Lower skin of a spraying drone's front frame; a matching skin lies 50 mm above. Datum: centreline x, rotor centre y, forward positive, mm.

- Side rails at x ±124.5, ending at y 240: M5 at y 162, 196, 228.
- Arm clamps centred at (±110, 306), turned 33° forward from abeam: M4 at 0 and ±15 along, ±23.5 across; two 4 mm dowels 7.5 inboard, ±23.5 across. Each clamp passes 2.4 kN in the plane.
- Posts: M5 at (±92, 355/385) and (±15, 518).
- Hung from below, no access above: M4 at (±60/±90, 226), (±40, 410), (±100, 470), (±45, 505); M3 at (±30, 283.5/340.5).
- Standing on top: M3 at (±45, 357/387), (±12, 241); 13 mm pipes down at (±29, 242).
- Screwdriver access at (±66, 519); leads pass near (0, 300) and (0, 457).
- A tank 196 wide, corners R12, reaches y 204. Frame twist runs round it.
- Spray, washing. 400 a year.

This is a flat part with many accurate holes, and 400 a year doesn't pay for a press tool. It is laser-cut from 2.5 mm 6061-T6, with the fitting holes drilled and reamed in a jig, then anodised.

The dowels settle the thickness. Two share 2.4 kN, so each bears 1,200 / (4 × 2.5) = 120 MPa on the plate, half its yield. Their holes are 4.05 mm.

The opening for the tank leaves 6 mm at its sides and 4 mm in front. Its inside corners have R18, because the twist turns the corner there; the outline's other corners have R4.

Whatever hangs from the plate alone is screwed into press-in nuts, since nobody can hold a nut inside the closed frame. Their holes are 5.4 mm for M4 and 4.2 mm for M3. The pipes get 16 mm holes and the screwdriver 10 mm. Leads pass through an 18 × 56 mm slot and a 150 × 62 mm window.

The model, in build123d:

```python
"""Front bottom plate."""

from build123d import *

ARM_Z = 376  # height of the arms' centre lines
MOTOR_X, MOTOR_Y = 640, 650
FRONT_HEADING, REAR_HEADING = 33, -57  # the starboard arms, from +x
ARM_L = 580  # fold to rotor
PLATE_T = 2.5
RAIL_W = 25
RAIL_X = 124.5
POST_PITCH = 30
STOP_NOSE = [(166.5, 301), (168, 290.5)]  # on the upper skin, which shares this outline, it ends the front arm's fold
WELL_CORNER, WELL_CORNER_R = (104, 208), 18  # the front plates' inside corner round the tank, which carries the frame's twist
FRONT_PLATE = [(0, 530), (82, 530), (122, 496), (122, 410), (107, 396), (107, 352), (117, 346), (146, 296), *STOP_NOSE, (160, 262), (137, 240), (137, 150), (WELL_CORNER[0], 150), WELL_CORNER, (0, WELL_CORNER[1])]
REAR_PLATE = [(0, -88), (91, -88), (104, -75), (104, 120), (137, 120), (180, 113), (211, 66), (160, 31), (160, -90), (156, -96), (156, -194), (122, -249), (0, -249)]
BAY_W, BAY_Y = 202, (-229, -119)  # battery bay
RAIL_SCREWS_FRONT, RAIL_SCREWS_REAR = (162, 196, 228), (112, 98, 84, 60, 10, -50, -84)  # close together beside the rear clamp
CLAMP_PITCH = (15, 47)
CLAMP_KEY_X = CLAMP_PITCH[0] / 2
DOWEL_SEAT = 4.05
CLINCH = {3: (4.2, 6.3, 1.5), 4: (5.4, 7.9, 2)}  # self-clinching nuts: hole, body, height
FRONT_CLAMP, REAR_CLAMP = -52, -278  # middle of each clamp, along the arm from its fold
CAGE_SCREW_X = (-70, 0, 70)
CROSS_Y = -106
CROSS_TAPS = (-88, -30, 30, 88)
GUIDE_Y = (-152, 85)  # off the battery's middle, which keys it; at the full tank's centre of mass
LEAD_SLOT = (-126, 50, 19)  # where the battery leads enter the starboard side rail: y, length, width
LEAD_SLOT_R = 6
HATCH = (350, 104, 86)  # the power board comes out through it: y, width, length
CANOPY_BOSSES, CANOPY_FOOT = [(66, 519), (-66, 519)], [(45, 264), (-45, 264)]
CHIN_SCREWS = [(s * x, y) for x, y in ((100, 470), (45, 505)) for s in (1, -1)]
TAIL_BOSSES = [(s * x, y) for x, y in ((147, -135), (108, -239)) for s in (1, -1)]
LEG_TOPS = {"front": (92, 370), "rear": (RAIL_X, -208)}
PUMP_AT = (29, 242, 290)
PUMP_BRACKET_SCREWS = [(x, 226) for x in (-90, -60, 60, 90)]
METER_SCREWS = [(12, 241), (-12, 241)]
REGULATOR_AT, REGULATOR_PITCH = (30, 312), 57
SENSOR_SCREWS = [(-40, 410), (40, 410)]
POWER_Y = 372
POWER_PITCH = (90, 30)
HUB_Y = 486
HUB_PITCH = (62, 38)
BELLY_HOLE, NOSE_HOLE = (0, 300), (0, 454)  # ways for leads through the front plates


def both_sides(half):
    """A plan that is symmetric about x = 0, from its starboard half."""
    return [*half, *[(-x, y) for x, y in reversed(half) if x]]


def corners(points):
    """The points of a closed outline at which it really turns."""
    ring = [Vector(p) for p in points]
    return [(p.X, p.Y) for o, p, q in zip([ring[-1], *ring], ring, [*ring[1:], ring[0]]) if abs((p - o).cross(q - p).Z) > 1e-6]


def outline(points, radius=0, on=Plane.XY):
    """A face with these corners, rounded."""
    face = Face(Wire.make_polygon([(*p, 0) for p in corners(points)]))
    return on * (face.fillet_2d(radius, face.vertices()) if radius else face)


def sides(points):
    return [(s * x, y) for x, y in points for s in (1, -1)]


HEADINGS = (FRONT_HEADING, 180 - FRONT_HEADING, REAR_HEADING, 180 - REAR_HEADING)
PODS = [Pos(sx * MOTOR_X, sy * MOTOR_Y, ARM_Z) * Rot(0, 0, heading) for (sx, sy), heading in zip(((1, 1), (-1, 1), (1, -1), (-1, -1)), HEADINGS)]
ARMS = [pod * Pos(-ARM_L, 0, 0) for pod in PODS]
CLAMPS = [arm * Pos(x, 0, 0) for arm, x in zip(ARMS, (FRONT_CLAMP, FRONT_CLAMP, REAR_CLAMP, REAR_CLAMP))]


def grid(pitch_x, pitch_y, centre=(0, 0)):
    return [(centre[0] + sx * pitch_x / 2, centre[1] + sy * pitch_y / 2) for sx in (1, -1) for sy in (1, -1)]


CLAMP_BOLTS = [(n * CLAMP_PITCH[0], s * CLAMP_PITCH[1] / 2) for n in (-1, 0, 1) for s in (1, -1)]
CLAMP_DOWELS = [(-CLAMP_KEY_X, s * CLAMP_PITCH[1] / 2) for s in (1, -1)]


def clamp_bolts(*arms, spots=CLAMP_BOLTS):
    return [tuple((CLAMPS[k] * Pos(*at)).position)[:2] for k in arms for at in spots]


def leg_screws(end):
    x, y = LEG_TOPS[end]
    return sides([(x, y - POST_PITCH / 2), (x, y + POST_PITCH / 2)])


NOSE_POST_Y = 512
NOSE_SCREWS = [(s * POST_PITCH / 2, NOSE_POST_Y + 6) for s in (1, -1)]
FRONT_SCREWS = [*sides([(RAIL_X, y) for y in RAIL_SCREWS_FRONT]), *NOSE_SCREWS]
REAR_SCREWS = sides([(RAIL_X, y) for y in RAIL_SCREWS_REAR])
CAGE_SCREWS, CROSS_SCREWS = [(x, BAY_Y[0] - 12) for x in CAGE_SCREW_X], [(x, CROSS_Y) for x in CROSS_TAPS]
POWER_POSTS, HUB_POSTS = grid(*POWER_PITCH, (0, POWER_Y)), grid(*HUB_PITCH, (0, HUB_Y))
REGULATOR_SCREWS = sides([(REGULATOR_AT[0], REGULATOR_AT[1] + s * REGULATOR_PITCH / 2) for s in (1, -1)])
METER_INLETS = sides([(PUMP_AT[0], PUMP_AT[1])])
BAY = ((0, sum(BAY_Y) / 2), BAY_W, BAY_Y[1] - BAY_Y[0], 4)
BELLY_NUTS = {4: [*CHIN_SCREWS, *SENSOR_SCREWS, *PUMP_BRACKET_SCREWS], 3: REGULATOR_SCREWS}
FRONT_DOWELS, REAR_DOWELS = ({DOWEL_SEAT: clamp_bolts(k, k + 1, spots=CLAMP_DOWELS)} for k in (0, 2))
PLATES = {
    "front top": (FRONT_PLATE, {5.5: [*FRONT_SCREWS, *leg_screws("front")], 4.5: clamp_bolts(0, 1), CLINCH[4][0]: CANOPY_FOOT, 3.8: CANOPY_BOSSES, 3.4: HUB_POSTS, **FRONT_DOWELS},
                  [((0, HATCH[0]), *HATCH[1:], 10), (NOSE_HOLE, 44, 12, 5), ((0, 236), 150, 30, 10), *[((s * 72, 488), 52, 40, 10) for s in (1, -1)]]),
    "front bottom": (FRONT_PLATE, {5.5: [*FRONT_SCREWS, *leg_screws("front")], 4.5: clamp_bolts(0, 1), **{CLINCH[d][0]: spots for d, spots in BELLY_NUTS.items()},
                                   3.4: [*POWER_POSTS, *METER_SCREWS], 10: CANOPY_BOSSES, 16: METER_INLETS, **FRONT_DOWELS}, [(BELLY_HOLE, 18, 56, 8), ((0, 457), 150, 62, 10)]),
    "rear top": (REAR_PLATE, {5.5: [*REAR_SCREWS, *CROSS_SCREWS, *leg_screws("rear")], 4.5: clamp_bolts(2, 3), 3.8: TAIL_BOSSES, **REAR_DOWELS},
                 [BAY, ((0, -252), 104, 22, 4), ((RAIL_X, LEAD_SLOT[0]), LEAD_SLOT[2], LEAD_SLOT[1], LEAD_SLOT_R)]),
    "rear bottom": (REAR_PLATE, {5.5: [*REAR_SCREWS, *CROSS_SCREWS, *leg_screws("rear")], 4.5: [*clamp_bolts(2, 3), *CAGE_SCREWS], 10: TAIL_BOSSES, **REAR_DOWELS},
                    [BAY, *[(at, 25.4, 37, 1.5) for at in sides([(RAIL_X - RAIL_W, y) for y in GUIDE_Y])]]),
}
which = "front bottom"

edge, holes, windows = PLATES[which]
with BuildPart() as plate:
    with BuildSketch() as plan:
        add(outline(both_sides(edge)))
        for x, y in corners(both_sides(edge)):
            fillet(plan.vertices().sort_by_distance((x, y, 0))[0], WELL_CORNER_R if (abs(x), y) == WELL_CORNER else 4)
        for d, spots in holes.items():
            with Locations(*spots):
                Circle(d / 2, mode=Mode.SUBTRACT)
        for at, *size in windows:
            with Locations(at):
                RectangleRounded(*size, mode=Mode.SUBTRACT)
    extrude(amount=PLATE_T)

result = plate.part
```
